A gripper jaw carries the customer's fingertip and is driven along y by a pinion. Datum: pinion axis, guide block's top face, jaw's middle.
- Guide block: x 2.6 to 14.6, centre y 4, 19.6 long; M2 threads at x 8.6, y 0.5 and 7.5. Its outer side is a datum.
- Pinion: module 0.5, 12 teeth, shift 0.4, teeth at heights 0.7 to 4.1. Over the 9 mm stroke it passes from jaw y 9 to y 0.
- Stops: posts within x ±5.5, with faces 15 either side of the pinion axis.
- Cover: heights 4.5 to 11.5, slot 5.5 wide at x 13.2, ending 24.2 from the pinion axis. The wall below it stands at 23.5.
- Fingertip: six M3 at 5 pitch, above the cover.
- Grip 15 N; 42 N if this jaw alone is blocked.
- 1,200 a year.

Rack and fingertip bar are one piece of 42CrMo4, so no joint can add play between the two. The steel is there for tooth wear: even 42 N on 3.3 mm of module 0.5 tooth is only about 85 MPa.

The bar is 5 x 30, enough for six M3 holes with 1 mm of wall beside each, and rises 13.9, or 2.4 above the cover. A foot 4 high reaches inward to the pinion. It runs from y −6 to 15, so its ends meet the stop posts after exactly 9 mm.

At the start of the stroke the bar's end is 24 from the pinion axis, beyond the wall at 23.5. I cut that end away below 4.8, and it passes over the wall with 0.3 to spare.

A 1 mm lip under the bar lies against the block's outer side and sets the tooth mesh. Two sunk M2 screws then only clamp.

The part in CadQuery (millimetres):

```python
"""Jaw."""

from math import pi, radians, tan
import cadquery as cq

PITCH = {1.6: 0.35, 2: 0.4, 2.5: 0.45, 3: 0.5, 5: 0.8, 6: 1, 8: 1}
CLEAR = {1.6: 1.8, 2: 2.2, 2.5: 2.7}
COUNTERBORE = {1.6: 3.3, 2: 4.1, 2.5: 4.8}
LEAD_IN = 0.3
BOX_W = 37
BOTTOM_H, BODY_H, TOP_H = 5, 86, 7
TOP_PLATE_Z = BOTTOM_H + BODY_H
BRACKET_Z = 66.5
BRACKET_H = 7
JAW_X, JAW_W, JAW_L, JAW_R, JAW_PROUD, JAW_TRAVEL = 13.2, 5, 30, 1.3, 2.4, 9
JAW_HOLES, JAW_HOLE_PITCH, JAW_HOLE_DEPTH = 6, 5, 5
GUIDE_PLATE_Z = BRACKET_Z + BRACKET_H
GUIDE_X = 8.6
GUIDE_SEAT = 7
GUIDE_BLOCK = (12, 19.6, 4.5)
GUIDE_H = 6
BLOCK_BOLTS = 3.5
BLOCK_Y = 4
GUIDE_Z = GUIDE_PLATE_Z + GUIDE_SEAT
JAW_Z = GUIDE_Z + GUIDE_H
JAW_H = TOP_PLATE_Z + TOP_H + JAW_PROUD - JAW_Z
RACK_Y, RACK_H, JAW_STEP_H, JAW_BOLT_SEAT = (JAW_TRAVEL - JAW_L / 2, JAW_L / 2), 4, 4.8, 2
JAW_LIP_X, JAW_LIP_H = GUIDE_X + GUIDE_BLOCK[0] / 2, 1  # a jaw's lip lies on its block's datum side and so sets the mesh
MODULE, TEETH, SHIFT, BACKLASH, PRESSURE = 0.5, 12, 0.4, 0.02, 20
PITCH_R = MODULE * TEETH / 2
RACK_X = PITCH_R + SHIFT * MODULE
RACK_GAPS = [JAW_TRAVEL + k * pi * MODULE for k in range(-8, 3)]
JAW_BOLTS = [(GUIDE_X, BLOCK_Y - BLOCK_BOLTS), (GUIDE_X, BLOCK_Y + BLOCK_BOLTS)]
JAW_TAPS = [(JAW_X, (k - (JAW_HOLES - 1) / 2) * JAW_HOLE_PITCH) for k in range(JAW_HOLES)]


def tapped(d, depth):
    """A tapped hole below the origin, whose core ends in the drill's point."""
    core = (d - PITCH[d]) / 2
    core_depth = depth + 2 * PITCH[d]
    return (
        cq.Workplane("XZ")
        .polyline([
            (0, 0),
            (d / 2, 0),
            (d / 2, -depth),
            (core, -depth),
            (core, -core_depth),
            (0, -core_depth - core / tan(radians(70))),
        ])
        .close()
        .revolve(360, (0, 0, 0), (0, 1, 0))
        .val()
    )


def flank(depth):
    return (pi * MODULE / 2 + BACKLASH) / 2 - depth * tan(radians(PRESSURE))


# The bar and the rack's foot
bar = (
    cq.Workplane("XY", origin=(JAW_X, 0, -JAW_LIP_H))
    .box(JAW_W, JAW_L, JAW_LIP_H + JAW_H, centered=(True, True, False))
    .edges("|Z")
    .fillet(JAW_R)
    .faces(">Z")
    .chamfer(LEAD_IN)
)
foot = cq.Workplane("XY", origin=(RACK_X - MODULE, RACK_Y[0], 0)).box(
    JAW_X - RACK_X + MODULE, RACK_Y[1] - RACK_Y[0], RACK_H, centered=False
)
lip_cut = cq.Workplane("XY", origin=(JAW_LIP_X - JAW_W, 0, -JAW_LIP_H)).box(
    JAW_W, JAW_L, JAW_LIP_H, centered=(False, True, False)
)
step_cut = cq.Workplane("XY", origin=(JAW_X, RACK_Y[0] - JAW_L, -JAW_LIP_H)).box(
    BOX_W, JAW_L, JAW_STEP_H + JAW_LIP_H, centered=(True, False, False)
)
jaw = bar.union(foot).cut(lip_cut).cut(step_cut)

gap = (
    cq.Workplane("XY")
    .polyline([
        (-MODULE, -flank(-MODULE)),
        (1.25 * MODULE, -flank(1.25 * MODULE)),
        (1.25 * MODULE, flank(1.25 * MODULE)),
        (-MODULE, flank(-MODULE)),
    ])
    .close()
    .extrude(RACK_H)
    .val()
)
jaw = (
    jaw.copyWorkplane(cq.Workplane("XY"))
    .pushPoints([(RACK_X, y) for y in RACK_GAPS])
    .cutEach(lambda loc: gap.moved(loc), True)
)

tap = tapped(3, JAW_HOLE_DEPTH)  # M3 for the user's fingertip
jaw = (
    jaw.copyWorkplane(cq.Workplane("XY", origin=(0, 0, JAW_H)))
    .pushPoints(JAW_TAPS)
    .cutEach(lambda loc: tap.moved(loc), True)
)

jaw = (
    jaw.copyWorkplane(cq.Workplane("XY", origin=(0, 0, RACK_H)))
    .pushPoints(JAW_BOLTS)
    .cboreHole(CLEAR[2], COUNTERBORE[2], RACK_H - JAW_BOLT_SEAT)
)

result = jaw
```
